- Presses a flat clamp plate onto a wire or lug on a 40 A terminal, and lifts the plate again when backed out.
- Datum: z = 0 on the terminal's top face.
- Thread below: M4 bush from z = −1.5 to −6.2, in a blind hole with its floor at −10.3.
- Clamp plate: 1.2 mm thick, closed loosely round the screw after fitting.
- Conductors: from a thin lug up to a 4.1 mm wire. The plate must open at least 5 mm with the thread still engaged.
- Finger guard above: underside at z = 10.3, outer face at 11.8, with a 6.2 mm hole for the driver.
- Backed right out, the screw must stay captive and must not push the guard off.
- On a 4.1 mm wire its top must lie at least 2.2 mm below the guard's face.
- Torque: 2 N·m, by flat or cross driver.

Two newton-metres on M4 gives about 2,500 N. The weakest section is the 3.3 mm neck in which the clamp rides, at roughly 290 MPa in tension. Class 8.8 steel yields at 640 MPa. The screw is cold headed with a rolled thread, hardened and zinc plated.

The length under the head settles both ends of the travel. At 10.8 mm, a plate 5.8 mm open still leaves 2.3 mm of thread engaged. Closed on the bare terminal, the tip stops 0.7 mm above the blind floor.

An 8 mm flange spreads the load on the clamp and cannot pass the guard's 6.2 mm hole. From the open position it has 2.4 mm to rise, but the thread lets go after 2.3 mm, so the screw idles instead of jacking.

The 5.8 mm head stands 4 mm above the clamp, which puts its top 2.5 mm below the guard's face on a 4.1 mm wire. It has both a cross and a slot.

The part in CadQuery (millimetres):

```python
"""Load screw. Here z = 0 is the face under the head, which as delivered lies 7 mm above the brief's datum.

HEAD_Z and TERMINAL_Z are heights above the relay's back, and serve only to work out the length.
"""

import cadquery as cq

HEAD_D, HEAD_H, HEAD_EDGE, HEAD_Z = 5.8, 4, 0.5, 25.2
SLOT_W, SLOT_DEPTH = 1.2, 1.2  # ISO 1580, M4
CROSS_W, CROSS_L, CROSS_DEPTH, CROSS_CORE = 0.9, 4.1, 2.3, 1  # takes an ISO 8764 no. 2 bit
M4, M3_5 = (4, 0.7), (3.5, 0.6)  # ISO metric diameter and pitch
NECK_L, POINT, FLANGE_T = 1.5, 0.4, 0.9
ENGAGED = 2.3  # thread in the insert as delivered; it runs out before the flange meets the guard
TERMINAL_Z = 18.2
LOAD_T = 1.5
CONTROL_T = 0.8
SCREW_L = {thread: HEAD_Z - TERMINAL_Z + thick + ENGAGED for thread, thick in ((M4, LOAD_T), (M3_5, CONTROL_T))}


def level(z):
    return cq.Workplane("XY", origin=(0, 0, z))


def neck(thread):
    """The diameter of the groove under the head, in which the clamp rides."""
    return thread[0] - thread[1]


def cross_outline():
    """The driver's recess; its wings have flat floors"""
    arm, half = CROSS_L / 2, CROSS_W / 2
    wing = ((CROSS_CORE, -half), (arm, -half), (arm, half), (CROSS_CORE, half))
    return [(a * u - b * v, b * u + a * v) for a, b in ((1, 0), (0, 1), (-1, 0), (0, -1)) for u, v in wing]


thread = M4

r, neck_r, flange_r, tip = thread[0] / 2, neck(thread) / 2, thread[0], -SCREW_L[thread]
screw = (
    cq.Workplane("XZ")
    .polyline([(0, tip), (r - POINT, tip), (r, tip + POINT), (r, -NECK_L), (neck_r, -NECK_L),
               (neck_r, 0), (flange_r, 0), (flange_r, FLANGE_T), (HEAD_D / 2, FLANGE_T),
               (HEAD_D / 2, HEAD_H), (0, HEAD_H)])
    .close()
    .revolve(360, (0, 0, 0), (0, 1, 0))
    .edges(">Z")
    .fillet(HEAD_EDGE)
)
screw = screw.cut(level(HEAD_H).polyline(cross_outline()).close().extrude(-CROSS_DEPTH))
screw = screw.cut(level(HEAD_H).rect(2 * HEAD_D, SLOT_W).extrude(-SLOT_DEPTH))

result = screw
```
